The front idler of a rubber track has two discs, one on each side of an aluminium slider. This axle joins them and does not turn.

- Datum: the slider's middle plane. The slider is 34.5 mm wide, with a 13.0 mm bore.
- On each side, in order: a spacer of 12.2 mm bore from 17.3 to 22.5 mm, then a ball bearing of 12 mm bore to 34.5 mm, then a washer, 8.4 x 22 x 3 mm.
- Spacer and bearing's inner ring must be clamped firmly against the slider's faces. Each disc must come off from its own side.
- Peak load: 1,600 N of track pull, shared by both bearings.
- Exposed to mud and water.
- 400 a year.

Both ends need the same stack and the same access, so the axle is symmetrical, with an M8 thread in each end. It is turned from C45 bar and zinc plated.

The middle is 13.04 mm, a press fit in the slider. The 11.98 mm journals pass through the bore, so the axle can be pressed in from either side. The thick part stops 0.5 mm inside each face of the slider; the spacers therefore seat on the slider and not on the axle's step. The ends stop 0.8 mm short of the bearings' outer faces, and the screws clamp the stack before the washers can touch the axle.

Each bearing puts 800 N at 11.2 mm from the slider's face, or 9 N m. On a 12 mm journal weakened by the thread that is about 65 MPa, which C45 carries easily.

The model, in CadQuery:

```python
"""Idler axle. Its middle is pressed into the slider."""

import cadquery as cq

plate_t = 4.76
pitch = {3: 0.5, 4: 0.7, 5: 0.8, 6: 1, 8: 1.25, 10: 1.5, 12: 1.75}
lead_in = 0.5
disc_t = 18
disc_v = 19.5
plate_v = 12.5
slip_d = 11.98
plate_out, disc_out = plate_v + plate_t, disc_v + disc_t
washer_t = 3
axle_gap = 0.8
race_out = disc_out - washer_t
axle_half = race_out - axle_gap
axle_tap, axle_drill = 16, 20  # M8
idler_seat_d, idler_press, idler_seat_half = 13, 0.04, plate_out - 0.5


def turned(*points):
    """The half section (radius, z) of a round piece."""
    return cq.Workplane("XZ").polyline(points).close()


def tapped_end(m, z, tap, drill, way=-1):
    """Half section of a blind tapped hole from the face at z, from its mouth to the axis."""
    core = round(m - pitch[m], 1) / 2
    return [(m / 2, z), (m / 2, z + way * tap), (core, z + way * tap), (core, z + way * drill), (0, z + way * (drill + 0.6 * core))]


def axle_section(*middle):
    """Half section of an axle that is tapped at both ends; middle: what lies between its journals."""
    journal = slip_d / 2
    half = [*middle, (journal, axle_half - lead_in), (journal - lead_in, axle_half), *tapped_end(8, axle_half, axle_tap, axle_drill)]
    return turned(*half, *[(x, -z) for x, z in reversed(half)])


axle = axle_section(
    ((idler_seat_d + idler_press) / 2, idler_seat_half - 1),
    (slip_d / 2, idler_seat_half),
).revolve(360, (0, 0, 0), (0, 1, 0))

result = axle
```
